- Turns in place and moves a plastic nut along a slide. Positions are from its drive end.
- Thread: M5 x 0.8, right-handed. The nut's ends range from 18 to 134 mm.
- Drive end: a clamp hub of 4 mm bore grips within the first 5.5 mm.
- Far end: a ball bearing, 4 x 11 x 4, starts at 154.5 mm and must locate the screw both ways. Its inner ring is 6.2 mm across. Outside it there is room for a 6 mm washer and a low M2.5 screw head.
- Torque up to 0.12 N m, thrust up to 180 N either way, 300 rpm.
- Dry, in room air, with no plating that could flake near samples.
- 5,000 a year.

Stainless 304 needs no plating, and it can be formed cold. The thread is rolled on wire of 4.48 mm, its pitch diameter, which leaves smooth flanks for a dry plastic nut. It runs from the drive journal to 151.9 mm.

The bearing needs a shoulder larger than the thread. Turning it would mean starting from 6 mm bar and cutting it down over most of its length. So a collar of 6 x 1 mm is upset from the wire.

The far journal is 3.8 mm long in a 4 mm ring. The end washer therefore clamps the ring against the shoulder, and not the journal's end. An M2.5 hole, threaded 6.5 mm deep, takes the end screw.

With the nut at the drive end, about 136 mm is in compression. On the thread's 4.02 mm core, buckling starts near π² x 193,000 x 12.8 / 136² = 1,300 N, seven times the stall thrust.

CAD program (CadQuery, mm):

```python
"""Motor lead screw. The ball bearing is a push fit on its far journal, against an upset shoulder; the coupling carries its drive end."""

from math import radians, tan
import cadquery as cq

MOTOR_RAIL_L = 166
BOSS_L = 2
BEARING_L = 4
BEARING_LIP_T = 1
BEARING_X = BEARING_LIP_T - BOSS_L
CLAMP_ROOM = 0.2  # by which the far journal ends short of the bearing's inner ring
FLANGE_T = 11
SCREW_D, LEAD, BLANK_D = 5, 0.8, 4.48
RUN_OUT = 2 * LEAD  # from the thread's end to a shoulder
JOURNAL_D, SHOULDER_D, SHOULDER_L = 4, 6, 1  # motor screw
SCREW_CHAMFER, JOURNAL_CHAMFER = 0.3, 0.15
SHAFT_L = 20
COUPLING_END = 16
SHAFT_GAP = 1.5
BUTTON_SCREW = (2.5, 6, 4.7, 1.4, 1.5)
PITCHES = {1.6: 0.35, 2: 0.4, 2.5: 0.45}
MOTOR_SCREW_START = SHAFT_L - FLANGE_T + SHAFT_GAP
MOTOR_JOURNAL_L = BEARING_L - CLAMP_ROOM
MOTOR_SCREW_L = MOTOR_RAIL_L + BEARING_X + MOTOR_JOURNAL_L - MOTOR_SCREW_START
DRIVE_JOURNAL_L = COUPLING_END + 0.5 - MOTOR_SCREW_START
MOTOR_THREAD_END = MOTOR_SCREW_L - MOTOR_JOURNAL_L - SHOULDER_L - RUN_OUT
TURNED = "XZ"  # profiles of round pieces are (radius, z)


def end_hole(screw):
    """Depths of the thread and of the drilled hole for a lead screw's end screw."""
    return screw[1] + 0.5, screw[1] + 2


def far_end(length, journal_d, journal_l, screw):
    """Profile of a lead screw's far end: the tapped hole from its point outward, then the journal down to its shoulder."""
    tapped, drilled = end_hole(screw)
    major, core, journal, c = screw[0] / 2, (screw[0] - PITCHES[screw[0]]) / 2, journal_d / 2, JOURNAL_CHAMFER
    return [(0, length - drilled - core * tan(radians(20))), (core, length - drilled), (core, length - tapped), (major, length - tapped), (major, length),
            (journal - c, length), (journal, length - c), (journal, length - journal_l)]


def turned(profile):
    return cq.Workplane(TURNED).polyline(profile).close().revolve(360, (0, 0, 0), (0, 1, 0))


c, shoulder = SCREW_CHAMFER, MOTOR_SCREW_L - MOTOR_JOURNAL_L
neck = [(SHOULDER_D / 2, shoulder), (SHOULDER_D / 2, shoulder - SHOULDER_L), (BLANK_D / 2, shoulder - SHOULDER_L - LEAD), (BLANK_D / 2, MOTOR_THREAD_END), (SCREW_D / 2, MOTOR_THREAD_END)]
drive_end = [(SCREW_D / 2, DRIVE_JOURNAL_L + (SCREW_D - JOURNAL_D) / 2), (JOURNAL_D / 2, DRIVE_JOURNAL_L), (JOURNAL_D / 2, c), (JOURNAL_D / 2 - c, 0)]

result = turned([(0, 0), *far_end(MOTOR_SCREW_L, JOURNAL_D, MOTOR_JOURNAL_L, BUTTON_SCREW), *neck, *drive_end])
```
